We need the body of a hollow joint drive for a robot's wrists and neck, 5 N m rated and 11 N m peak. It must keep the bearing, gear and motor on one axis, with the gear within 0.025 mm of the bearing.

Datum: the face on which the neighbouring link seats, z to the rear.
- Link: four 2.9 mm holes on a 42 mm circle, M2.5 × 6 screws, 2.5 mm grip. It clamps the bearing's outer ring.
- Output bearing: 36 mm outside, from z = −1.8 to 6.2.
- Gear cup: 27.6 mm across, turning up to the gear ring.
- Gear ring: 40 mm outside, 5 mm wide, front face at z = 25.6, six M2.5 × 12 screws on a 35 mm circle. A 2 mm shield lies under their heads.
- Stator: 40 mm outside, bonded, z = 39.7 to 47.7.
- Rear shield: 40 mm spigot, seat at z = 54.8, three M2 × 5 screws on a 44 mm circle.
- Outside: 50 mm at most.

Yearly need: 450.

Everything here is round and must share one axis, so a single turned body does the work. A body split between gear and motor would add a joint's error between their axes; one split between bearing and gear would add it to the 0.025 mm. I use 7075: it is light, and its threads hold well in short depths.

There are two main bores. The front one is 35.99 mm, slightly tight on the bearing, which stops on a shoulder at z = 6.2. The rear one is 40 mm and runs straight from the gear's seat to the end, so one bore centres gear ring, stator and rear shield. It is turned with the part located on the front seat. Between them, a 29.9 mm throat clears the cup and leaves metal for the gear's threads.

The six M2.5 screws hold about 0.15 × 6 × 2.2 kN × 17.5 mm = 35 N m, well over 11.

Outside, the body is 48 mm only where link and shield screws need thread. Between these collars it drops to 43.2 mm, which leaves a 1.6 mm wall round the stator.

The part in CadQuery (millimetres):

```python
"""Housing 11. One turned body carries output bearing, circular spline, stator and both shields in line. The link seats on its face, and clamps the bearing's outer ring through a shim. Here z = 0 is the module's output face; the link's seat, from which the brief counts, lies at z = 6."""

import cadquery as cq

THREAD = {2: (0.4, 1.6), 2.5: (0.45, 2.05)}  # pitch and drill, ISO 261 coarse
LEAD_IN = 0.4
BEARING_FIT = 0.01
SHIM = 0.2  # chosen at assembly in steps of 0.01, so that each ring of an output bearing is nipped by 0.01 when disc and link are down on their seats
GAP = 1  # between two links at a module
EDGE_BREAK = 0.3
HOUSING_WALL, CLAMP_T, SPIGOT = 1.6, 2, 2

od = 48
gear_od, gear_width, gear_screw, gear_cup, gear_pitch_d = 40, 5, 2.5, 17.2, 27.9
motor_length = 15.2
roller_od, roller_width = 36, 8
ring_t, shield_t = 5, 2

front = GAP + ring_t
clamp_z = front - SPIGOT + SHIM + roller_width
spline_z = clamp_z + SHIM + CLAMP_T + gear_cup
shield_z = spline_z + gear_width
rear = shield_z + shield_t + gear_screw + 1 + motor_length + 1 + 2.5

waist, seat = gear_od + 2 * HOUSING_WALL, roller_od - BEARING_FIT
mount_depth, spline_depth, rear_depth = 4.5, 6, 4
web, collar, rim = spline_z - spline_depth - 3.5, front + mount_depth + 3.5, rear - rear_depth - 3


def tapped(body, count, thread, pcd, start, depth):
    """Blind threads from start, upward if depth is positive; the drill goes two pitches further."""
    pitch, drill = THREAD[thread]
    run_out = 2 * pitch if depth > 0 else -2 * pitch
    spots = cq.Workplane("XY", origin=(0, 0, start)).polarArray(pcd / 2, 180 / count, 360, count)
    return body.cut(spots.circle(thread / 2).extrude(depth)).cut(spots.circle(drill / 2).extrude(depth + run_out))


housing = (
    cq.Workplane("XZ")
    .polyline([
        (seat / 2, front + LEAD_IN), (seat / 2 + LEAD_IN, front),
        (od / 2 - LEAD_IN, front), (od / 2, front + LEAD_IN),
        (od / 2, collar - EDGE_BREAK), (od / 2 - EDGE_BREAK, collar),
        (waist / 2, collar), (waist / 2, rim),
        (od / 2 - EDGE_BREAK, rim), (od / 2, rim + EDGE_BREAK),
        (od / 2, rear - LEAD_IN), (od / 2 - LEAD_IN, rear),
        (gear_od / 2 + LEAD_IN, rear), (gear_od / 2, rear - LEAD_IN),
        (gear_od / 2, spline_z), (gear_pitch_d / 2 + 1, spline_z),
        (gear_pitch_d / 2 + 1, web), ((roller_od - 3) / 2, web),
        ((roller_od - 3) / 2, clamp_z), (seat / 2, clamp_z),
    ])
    .close()
    .revolve(360, (0, 0, 0), (0, 1, 0))
)
housing = tapped(housing, 4, 2.5, 42, front, mount_depth)
housing = tapped(housing, 6, gear_screw, 35, spline_z, -spline_depth)
housing = tapped(housing, 3, 2, (od + gear_od) / 2, rear, -rear_depth)

result = housing
```
